- The hanging leg of a camera head is made of two parallel 5 mm plates, 108 mm apart. They are joined at 137 mm below the head's top and again from 369 mm down. This part joins them in between, so that they don't rack sideways.
- Datum: pan axis and head's top; x runs toward the leg.
- Plate holes: 4.5 mm, at x 150 and 170, 276 mm down, the same in both plates. At that height the plates reach from x 141 to about x 202.
- Room: the turning camera cradle reaches x 128; a cable passes behind x 180.
- Load: about 90 N sideways at the leg when the pan clutch slips.
- Every 100 g here needs over 300 g of counterweight.
- Rain; 60 a year.

To stop racking, the tie must hold the plates square, not just apart. It therefore meets each plate with a broad face, 35 mm along x and 28 mm high, drawn up by two M4 screws at mid height. The tie itself is 44 mm wide, but its first 7 mm stand out past the plates' edge, and its rear corners are rounded by 2 mm. The plates' free lengths drop from 232 mm to 125 and 79 mm.

I mill it from 6061-T6 bar. Solid, it would weigh 0.36 kg. A pocket from below leaves a 3 mm top and 4 mm walls, and brings it to about 0.17 kg. The open side faces down, so rain can't stand in it.

The ends stay 14 mm thick, because the threads are 9 mm deep and their drill runs 2 mm further. From x 134 to 178 the tie passes between cradle and cable. The pocket's 7 mm corners suit an ordinary cutter.

CAD program (CadQuery, mm):

```python
"""Leg tie."""

import cadquery as cq

CASE_W = 108
CASE_WALL = 4
CASE_FLOOR = 3
TIE_FROM, TIE_TO, TIE_TOP, TIE_H, TIE_SCREWS = 134, 178, -262, 28, (150, 170)
PITCH = {3: 0.5, 4: 0.7, 5: 0.8, 6: 1, 8: 1.25, 10: 1.5, 12: 1.75, 16: 2}
TAP_DRILL = {3: 2.5, 4: 3.3, 5: 4.2, 6: 5, 8: 6.8, 10: 8.5, 12: 10.2, 16: 14}
SIDES = (-1, 1)


def tap(body, plane, points, d, depth):
    """Blind threads; the tap drill goes three pitches deeper."""
    return (
        body.copyWorkplane(cq.Workplane(plane))
        .pushPoints(points)
        .hole(d, depth)
        .pushPoints(points)
        .hole(TAP_DRILL[d], depth + 3 * PITCH[d])
    )


middle = (TIE_FROM + TIE_TO) / 2
part = (
    cq.Workplane("XY", origin=(middle, 0, TIE_TOP))
    .rect(TIE_TO - TIE_FROM, CASE_W)
    .extrude(-TIE_H)
    .edges("|Z")
    .fillet(2)
)
pocket = (
    cq.Workplane("XY", origin=(middle, 0, TIE_TOP - CASE_FLOOR))
    .rect(TIE_TO - TIE_FROM - 2 * CASE_WALL, CASE_W - 28)
    .extrude(-TIE_H)
    .edges("|Z")
    .fillet(7)
)
part = part.cut(pocket)
for side in SIDES:
    face = cq.Plane(
        origin=(0, side * CASE_W / 2, TIE_TOP - TIE_H / 2),
        xDir=(1, 0, 0),
        normal=(0, side, 0),
    )
    part = tap(part, face, [(x, 0) for x in TIE_SCREWS], 4, 9)

result = part
```
